Rising 40 mm balls must be sent left or right to two launching heads. This part is the front half of the branching channel; a rear half meets it on the column's middle plane. Positions: sideways from the column axis/height above floor, in mm.

- Inlet: 0/765.5, upward. Outlets: ±62/889.5, upward.
- A ball halts with its centre at 789 to 801, then is swept sideways.
- The sweeping paddle turns about a fore-and-aft axis at 0/831: 49 long, 18 wide, 3 thick, on a 10 mm hub; its shaft enters from the front. It needs stops 55° either side of straight down, and strikes them with 0.6 N m.
- Rear half: 2.9 mm screws from behind at ±62/778, ±24/876.
- Housing wall 36.5 ahead: 3.5 mm screws at ±36.5/798.
- Two sensors: 2.9 mm screws at ±10.5/867.5, seats 24 ahead.
- Dry halls; 2,000 a year.

Because inlet and outlets lie in one plane, half the channel can be drawn off a core. It is moulded in ABS with 2.5 mm walls.

The branches form a U of 62 mm radius, which joins the outlets in one sweep, with a 43 mm bore for the 40 mm ball. The U's lowest centre is at 789, but a ball may halt as high as 801. A straight, level bore at 800 therefore raises the roof over the inlet, and the ball can still leave sideways.

The paddle swings in a fan-shaped pocket 9.5 mm deep. The pocket's flanks are the stops at 55 degrees. The bores cut the flanks off some 20 mm from the axis, so the paddle's tip touches nothing, and a blow of 0.6 N m presses on the flank's end with 0.6 / 0.02 = 30 N. Even on a strip 1 mm wide along the 9 mm of paddle in this half, that is 3.3 N/mm², and ABS yields near 40.

Bosses reach the housing wall, the sensor seats and the rear half's screws. Those for the sensors and the rear half have rounded roots. The two that reach the housing wall stand on the channel's crown and are drawn with sharp roots; the mould should round these to 0.6 mm too. All have cored holes for thread-forming screws. The mouths lean 3 degrees, so that the mould's halves shut on each other without scraping.

CAD program (CadQuery, mm):

```python
"""Front fork. X runs sideways from the column's axis, Y is the height above the floor, and Z points ahead from the column's middle plane."""

import math
import cadquery as cq

BORE_R = 21.5
WALL = 2.5
DRAFT = 1
DEEP_DRAFT = 0.6
ROOT_R, SHUT_OFF = 1.25, 3  # inside corners of mouldings are rounded with half the wall; the lean of an edge at which the mould's halves shut on each other
PIPE_R = BORE_R + WALL
PILOT = {2.9: 2.4, 3.5: 2.9}  # mouths of cored holes for thread-forming screws
BOSS_D, SMALL_BOSS_D = 7.5, 6.5
SENSOR_REACH = 28
BOX_TOP = 887
BOX = (197, 80)
HEAD_X = 62
FORK_FOOT, FORK_TOP, FORK_CENTRE, FORK_ROOF_Z, FORK_ROOF_HALF = 765.5, BOX_TOP + 2.5, 851, 800, 35
GATE_Z = 831
GATE_L = 49
GATE_T = 3
GATE_HALF = 9
GATE_HUB_R = 5
GATE_SWING = 55
FORK = [(-70, 769), (-91, 800), (-91, 885), (91, 885), (91, 800), (70, 769)]
FORK_SCREWS, FORK_BOSS_END = [(-62, 778), (62, 778), (-24, 876), (24, 876)], 9
GATE_SENSORS, GATE_SENSOR_SEAT = [(x, GATE_Z + 8.5 + SENSOR_REACH) for x in (-10.5, 10.5)], 24
NOSE_SCREWS = [(-36.5, 798), (36.5, 798)]


def polar(r, angle, centre=(0, 0)):
    return centre[0] + r * math.cos(math.radians(angle)), centre[1] + r * math.sin(math.radians(angle))


def pilots(places, screw, z0, z1):
    """Cored holes for thread-forming screws that enter at z0."""
    r, depth = PILOT[screw] / 2, abs(z1 - z0)
    tip = r - depth * math.tan(math.radians(DEEP_DRAFT))
    hole = cq.Solid.makeCone(r, tip, depth, cq.Vector(0, 0, z0), cq.Vector(0, 0, math.copysign(1, z1 - z0)))
    return cq.Workplane("XY").pushPoints(places).eachpoint(lambda loc: hole.moved(loc), True)


def rooted_boss(d, floor, top, r=ROOT_R / 2):
    """A boss that stands on a floor with a rounded root."""
    foot, lean = d / 2 + r + 0.05, math.radians(DEEP_DRAFT)
    t = r / math.tan(math.pi / 4 + lean / 2)
    return (
        cq.Workplane("XZ")
        .moveTo(0, floor - 1)
        .lineTo(foot, floor - 1)
        .lineTo(foot, floor)
        .lineTo(d / 2 + t, floor)
        .tangentArcPoint((d / 2 - t * math.sin(lean), floor + t * math.cos(lean)), relative=False)
        .lineTo(d / 2 - (top - floor) * math.tan(lean), top)
        .lineTo(0, top)
        .close()
        .revolve(360, (0, 0, 0), (0, 1, 0))
    )


def roots(body, walls, z):
    """The edges at which the walls stand on this level of the body."""

    def is_root(edge):
        at = edge.positionAt(0.5)
        return abs(at.z - z) < 1e-4 and walls.val().distance(cq.Vertex.makeVertex(*at.toTuple())) < 1e-3

    return body.edges().filter(is_root).vals()


def box_inside(z):
    """How far the inner face of the head box's front wall stands from the middle at that height."""
    return BOX[1] / 2 - WALL - (BOX_TOP - z) * math.tan(math.radians(DEEP_DRAFT))


def fork_track():
    """A U from one head to the other; the column feeds its lowest point."""
    return (
        cq.Workplane("XY")
        .moveTo(-HEAD_X, FORK_TOP)
        .lineTo(-HEAD_X, FORK_CENTRE)
        .threePointArc((0, FORK_CENTRE - HEAD_X), (HEAD_X, FORK_CENTRE))
        .lineTo(HEAD_X, FORK_TOP)
        .wire()
    )


def gate_room(z0, z1, draft, more=0):
    """The room that the gate swings in; its flanks are the gate's stops."""
    apex = (GATE_T / 2 + 0.1 + more) / math.sin(math.radians(GATE_SWING))
    centre = (0, GATE_Z + apex)
    r, hub_r = apex + GATE_L + 1 + more, GATE_HUB_R + 0.5 + more
    lean = (z1 - z0) * math.tan(math.radians(draft))
    sweep = (
        cq.Workplane("YZ", origin=(0, centre[1], 0))
        .polyline([(0, z0), (r, z0), (r - lean, z1), (0, z1)])
        .close()
        .revolve(360, (0, 0, 0), (0, 1, 0))
    )
    flanks = (
        cq.Workplane("XY", origin=(0, 0, z0))
        .polyline([centre, polar(2 * r, -90 - GATE_SWING, centre), polar(2 * r, GATE_SWING - 90, centre)])
        .close()
        .extrude(z1 - z0, taper=draft)
    )
    hub = (
        cq.Workplane("YZ", origin=(0, GATE_Z, 0))
        .polyline([(0, z0), (-hub_r, z0), (lean - hub_r, z1), (0, z1)])
        .close()
        .revolve(360, (0, 0, 0), (0, 1, 0))
    )
    return sweep.intersect(flanks).union(hub)


def half_disc(plane, origin, r):
    return cq.Workplane(plane, origin=origin).moveTo(-r, 0).threePointArc((0, r), (r, 0)).close()


def fork_pipes(r):
    """The U, the trunk and the raised roof over it, ahead of the parting."""
    trunk = (
        cq.Workplane("XY")
        .polyline([(0, FORK_FOOT), (r, FORK_FOOT), (r - 0.6, FORK_ROOF_Z), (0, FORK_ROOF_Z)])
        .close()
        .revolve(180, (0, 0, 0), (0, -1, 0))
    )
    roof = half_disc("YZ", (-FORK_ROOF_HALF, FORK_ROOF_Z, 0), r - 0.3).extrude(2 * FORK_ROOF_HALF)
    u = half_disc("XZ", (-HEAD_X, FORK_TOP, 0), r).sweep(fork_track(), transition="transformed")
    return trunk.union(roof).union(u)


# the pipes end in drafted mouths
foot, top, reach = FORK_FOOT + 0.02, FORK_TOP - 0.02, PIPE_R + 1
lean = reach * math.tan(math.radians(SHUT_OFF))
between_mouths = (
    cq.Workplane("YZ", origin=(-100, 0, 0))
    .polyline([(foot - lean, -reach), (top + lean, -reach), (top - lean, reach), (foot + lean, reach)])
    .close()
    .extrude(200)
)
pipes = fork_pipes(PIPE_R).intersect(between_mouths)

plate = cq.Workplane("XY").polyline(FORK).close().extrude(WALL)
plate = plate.edges("|Z").edges("<<Y[1]").fillet(15)
plate = plate.edges("|Z").edges("<Y").fillet(8)
plate = plate.edges("|Z").edges(">Y").fillet(2)

gate_top = GATE_HALF + 0.5 + WALL
gate_case = gate_room(1, gate_top, DRAFT, WALL)

fork = pipes.union(plate).union(gate_case)
fork = fork.newObject(roots(fork, pipes.union(gate_case), WALL) + roots(fork, pipes, gate_top)).fillet(ROOT_R)

for places, d, height in [
    (NOSE_SCREWS, BOSS_D + 0.6, box_inside(NOSE_SCREWS[0][1]) - 0.05),
    (GATE_SENSORS, SMALL_BOSS_D + 0.5, GATE_SENSOR_SEAT),
    (FORK_SCREWS, SMALL_BOSS_D, FORK_BOSS_END),
]:
    boss = rooted_boss(d, WALL, height)
    for x, y in places:
        fork = fork.union(boss.translate((x, y, 0)))

fork = (
    fork.cut(fork_pipes(BORE_R))
    .cut(gate_room(0, GATE_HALF + 0.5, DEEP_DRAFT))
    .cut(cq.Workplane("XY", origin=(0, GATE_Z, 1)).circle(GATE_HUB_R + 0.1).extrude(PIPE_R - 1))
    .cut(pilots(NOSE_SCREWS, 3.5, box_inside(NOSE_SCREWS[0][1]), PIPE_R + 0.5))
    .cut(pilots(GATE_SENSORS, 2.9, GATE_SENSOR_SEAT, 6))
    .cut(pilots(FORK_SCREWS, 2.9, 0, FORK_BOSS_END))
)

result = fork
```
